- Returns a light plastic lever in a disc loader to its rest position.
- Datum: the axis of a fixed post, 5 mm diameter, and the seat round its foot. x and y in mm; heights from the seat.
- Ceiling at 2.35 mm over the coil, down to 0.85 mm over the hook. The moulded floor round the seat lies at -0.65 mm and is 1.5 mm thick.
- Fixed stop: a 2 mm pin at (9.2, 0.9).
- Lever: below the floor, between -2.35 and -3.85 mm, reached through a straight slot 2 mm wide, its end centres at (-8.6, -18.5) and (-1.8, -20.3). Its edge is at (-7.1, -18.9), and there needs about 0.2 N towards -x and +y, square to the edge (125° from +x).
- In use the edge moves on by another 14° anticlockwise about the post, against the spring. At rest it lies 4° clockwise of the place given.
- One movement per load and one per eject; damp air, -20 to +70 °C.
- 500,000 a year, dropped in from above.

The force is small and the height only 2.35 mm, so a flat torsion spring round the post fits. I bend it on a wire former from 0.5 mm stainless spring wire, which needs no plating.

The coil has a 3 mm mean radius, which leaves 0.25 mm round the post, and about 2.2 turns at 0.55 mm pitch. That makes it some 1.7 mm high. Wound up by 34° it gains 0.09 of a turn and closes to 3 × 2.22 / 2.31 = 2.88 mm, which still leaves 0.13 mm round the post.

A 9 mm leg rests on the fixed pin. The other leg is about 20 mm long and ends in a hook bent 3.6 mm down through the slot, which covers the lever's edge.

With the legs counted in, the rate is about 0.19 N mm per degree. Wound up by 20° it gives 3.8 N mm. The lever's edge takes the force square to itself, on a line 16.7 mm from the post's axis, so that is 3.8 / 16.7 = 0.23 N at the hook. At rest, 4° back, 3 N mm and 0.18 N are left. At 20° + 14° it holds 6.5 N mm, and the wire sees 32 × 6.5 / (π × 0.5³) = 530 MPa, well below what hard spring wire bears.

The program draws the spring free, with the long leg 20° further clockwise about the post, seen from above, than it stands when fitted. Bent to its fitted shape it would touch the lever with no force at all, where about 0.2 N is needed. The free hook stands some 7 mm from its fitted place, outside the slot. So the tool that drops the spring in holds it wound up by about 25°, with the lever at rest, and lets the hook go against the lever's edge once it is through the slot.

CAD program (FreeCAD, mm):

```python
"""Lever spring, drawn free; fitted, it is wound up by 20 degrees. The post's axis stands at x -37.5, y 47, and the seat at z -0.35."""

import FreeCAD as App
import Part
from FreeCAD import Vector
from math import asin, atan2, cos, degrees, dist, radians, sin, sqrt


def polar(r, angle, at=(0, 0)):
    return at[0] + r * cos(radians(angle)), at[1] + r * sin(radians(angle))


def bearing_of(a, b):
    return degrees(atan2(b[1] - a[1], b[0] - a[0]))


RACK_X = -60.3
BAR_T = 1.8
RACK_PIN_Y = 23
LEVER = (-31, 40)
COIL, COIL_R, COIL_WIRE, COIL_PITCH, COIL_TURNS = (-37.5, 47, -0.1), 3, 0.5, 0.55, 2  # the lever's torsion spring, from where its lowest turn begins
FIXED_LEG = 9
FIXED_HEADING = -22
HOOK_L = 3.6
COIL_PRELOAD = 20  # degrees from the free long leg to the fitted one
RACK_PIN = (RACK_X + BAR_T / 2, RACK_PIN_Y)
TAIL = bearing_of(LEVER, RACK_PIN)
ELBOW, ELBOW_W = TAIL + 4, 4  # bearing and width of the lever's arm where the hook presses on it
SPRING_HOOK = polar((ELBOW_W + COIL_WIRE) / 2, ELBOW + 90, polar(18, ELBOW, LEVER))
LONG_LEG = sqrt(dist(SPRING_HOOK, COIL[:2]) ** 2 - COIL_R ** 2)
LONG_HEADING = bearing_of(SPRING_HOOK, COIL) + degrees(asin(COIL_R / dist(SPRING_HOOK, COIL[:2]))) - COIL_PRELOAD  # of the free leg
COIL_ANGLE = 360 * COIL_TURNS + LONG_HEADING - FIXED_HEADING


def lever_spring_path():
    """From the hook to the short leg's end. The legs run on at the coil's slope."""
    helix = Part.makeHelix(COIL_PITCH, COIL_PITCH * COIL_ANGLE / 360, COIL_R, 0, True)
    helix.Placement = App.Placement(Vector(*COIL), App.Rotation(Vector(0, 0, 1), LONG_HEADING + 90))
    coil = helix.Edges[0]
    start, end = coil.Vertexes[0].Point, coil.Vertexes[-1].Point
    heading = coil.tangentAt(coil.FirstParameter)
    knee, down = start - heading * LONG_LEG, heading.cross(heading.cross(Vector(0, 0, 1))).normalize()
    bend = 2 * COIL_WIRE
    bend_start, bend_end = knee + down * bend, knee + heading * bend
    bend_middle = knee + (down + heading) * (bend * (1 - sqrt(0.5)))
    hook_end = knee + down * HOOK_L
    return Part.Wire([
        Part.LineSegment(hook_end, bend_start).toShape(),
        Part.Arc(bend_start, bend_middle, bend_end).toShape(),
        Part.LineSegment(bend_end, start).toShape(),
        coil,
        Part.LineSegment(end, end + coil.tangentAt(coil.LastParameter) * FIXED_LEG).toShape(),
    ]), hook_end, down * -1


path, hook_end, hook_heading = lever_spring_path()

# returns the lever
profile = Part.Wire([Part.Circle(hook_end, hook_heading, COIL_WIRE / 2).toShape()])
spring = path.makePipeShell([profile], True, False)

result = spring
Part.show(result)
```
